Shaft for a servo motor, 3,000 rpm in both directions, 64 N m peak. A belt pulls 2,000 N sideways, 79 mm ahead of the mounting face. Stations count from that face, plus is forward:

- Pulley end: standard 32 k6 x 80, from +12 to +92, with a 10 x 8 x 50 key centred at +62. Dealers draw the pulley on without hammering.
- Rubber lip seal, 38 mm: +6.5 to -0.5.
- Front bearing, 40 bore: -11 to -34, held both ways.
- Rotor core, steel rings of 50 bore, shrunk on: -96 to -324.
- Rear bearing, 30 bore: -376 to -395.
- Resolver rotor, 17 bore: -405 to -431, then a tab washer and an M17 lock nut to -437.

The inside is dry and reaches about 120 °C. We make 1,200 a year.

Every part but the key goes on from one end or the other, so the diameters rise from both ends to a 56 mm collar at -86 to -96. The core rings are shrunk on from the rear against it, on a 50.06 mm seat.

C45 is strong enough and can be hardened locally. At the 32 mm shoulder the belt bends the shaft with 2,000 x 67 mm = 134 N m, or 42 MPa. Three times that at the sharp corner is still within the steel's fatigue strength.

The front bearing sits between a 49 mm shoulder and a snap ring, whose groove is 37.5 mm across. The seal's track is induction hardened, since dirt under the lip would groove soft steel. An M12 thread in the front end draws the pulley on, and its 60° centre also serves for grinding all the fits on one axis. A slot in the tail holds the tab washer's inner tab.

The model, in CadQuery:

```python
"""Shaft."""

import math
import cadquery as cq

LEAD_IN = 0.5
ROWS = 4
ROW_L = 57
CORE_BORE = 50
CORE_SHRINK = 0.06
CORE_FRONT_Z = -96
FRONT_BEARING, FRONT_BEARING_Z = (40, 90, 23), -34  # 6308
REAR_BEARING, REAR_BEARING_Z = (30, 72, 19), -395  # 6306
K6 = 0.012
SNAP_GROOVE_D = 37.5
SNAP_GROOVE_W = 1.85
SEAL = (38, 62, 7)
SHOULDER_Z, END_D, END_L = 12, 32, 80  # the end's sizes
END_Z = SHOULDER_Z + END_L
END_TAP, END_TAP_DEPTH, END_DRILL_DEPTH, END_CENTRE_D = 12, 26, 32, 15  # DIN 332 centre hole
KEY_W = 10
KEY_H = 8
KEY_L = 50
KEY_Z = 62
KEYWAY_DEPTH = 5
JOURNAL_FRONT_Z, FRONT_NECK_D, COLLAR_D, COLLAR_L = -5, 49, 56, 10
REAR_NECK_D, REAR_NECK_Z, REAR_SHOULDER_D, TAIL_D = 48, -345, 38, 24
TAIL_END_Z = -441
TAIL_CENTRE_D = 6
TAB_SLOT_W, TAB_SLOT_DEPTH, TAB_SLOT_L = 4, 1.5, 13
RESOLVER_L = 26
RESOLVER_Z = -431
RESOLVER_BORE = 17
TAP_DRILL = {3: 2.5, 4: 3.3, 5: 4.2, 8: 6.8, 12: 10.2}


def tan(degrees):
    return math.tan(math.radians(degrees))


def revolved(points):
    """A section revolved about Z, from (r, z) corners."""
    return cq.Workplane("XZ").polyline(points).close().revolve(360, (0, 0, 0), (0, 1, 0))


def tapped_hole(d, depth, drill_depth, centre_d):
    """The room of a centred hole that goes down from z = 0 and ends in a drill's point; a thread is at its major diameter."""
    drill = TAP_DRILL[d]
    return revolved([
        (0, 0),
        (centre_d / 2, 0),
        (d / 2, -(centre_d - d) / 2 / tan(30)),
        (d / 2, -depth),
        (drill / 2, -depth),
        (drill / 2, -drill_depth),
        (0, -drill_depth - drill / 2 / tan(59)),
    ])


BEARING_SEAT_Z = FRONT_BEARING_Z + FRONT_BEARING[2]
CORE_BACK_Z = CORE_FRONT_Z - ROWS * ROW_L
RESOLVER_SHOULDER_Z = RESOLVER_Z + RESOLVER_L
FRONT_STEPS = [(END_D + K6, SHOULDER_Z), (SEAL[0], JOURNAL_FRONT_Z), (FRONT_BEARING[0] + K6, FRONT_BEARING_Z), (FRONT_NECK_D, CORE_FRONT_Z + COLLAR_L), (COLLAR_D, CORE_FRONT_Z)]
REAR_STEPS = [(RESOLVER_BORE, RESOLVER_SHOULDER_Z), (TAIL_D, REAR_BEARING_Z - 2), (REAR_BEARING[0] + K6, REAR_BEARING_Z + REAR_BEARING[2]), (REAR_SHOULDER_D, REAR_NECK_Z),
              (REAR_NECK_D, CORE_BACK_Z - 1), (CORE_BORE + CORE_SHRINK, CORE_FRONT_Z)]


def stepped(z, steps):
    """The outline of rising steps from an end at z, each with its lead-in; a low step is all lead-in."""
    points = []
    for d, end in steps:
        low = points and d / 2 - points[-1][0] < 3 * LEAD_IN
        points += [] if low else [(d / 2 - LEAD_IN, z)]
        points += [(d / 2, z + math.copysign(2 * LEAD_IN if low else LEAD_IN, end - z)), (d / 2, end)]
        z = end
    return points


shaft = revolved([(0, END_Z), *stepped(END_Z, FRONT_STEPS), *stepped(TAIL_END_Z, REAR_STEPS)[::-1], (TAIL_CENTRE_D / 2, TAIL_END_Z),
                  (0, TAIL_END_Z + TAIL_CENTRE_D / 2 / tan(30))])

snap_groove = (
    cq.Workplane("XY", origin=(0, 0, BEARING_SEAT_Z))
    .circle(COLLAR_D / 2)
    .circle(SNAP_GROOVE_D / 2)
    .extrude(SNAP_GROOVE_W)
)
end_hole = tapped_hole(END_TAP, END_TAP_DEPTH, END_DRILL_DEPTH, END_CENTRE_D).translate((0, 0, END_Z))
keyway = (
    cq.Workplane("XZ", origin=(0, END_D / 2 - KEYWAY_DEPTH, KEY_Z))
    .slot2D(KEY_L, KEY_W, 90)
    .extrude(-KEY_H)
)
tab_slot = (
    cq.Workplane("XZ", origin=(0, RESOLVER_BORE / 2 - TAB_SLOT_DEPTH, TAIL_END_Z))
    .slot2D(2 * TAB_SLOT_L, TAB_SLOT_W, 90)
    .extrude(-TAB_SLOT_W)
)

result = shaft.cut(snap_groove).cut(end_hole).cut(keyway).cut(tab_slot)
```
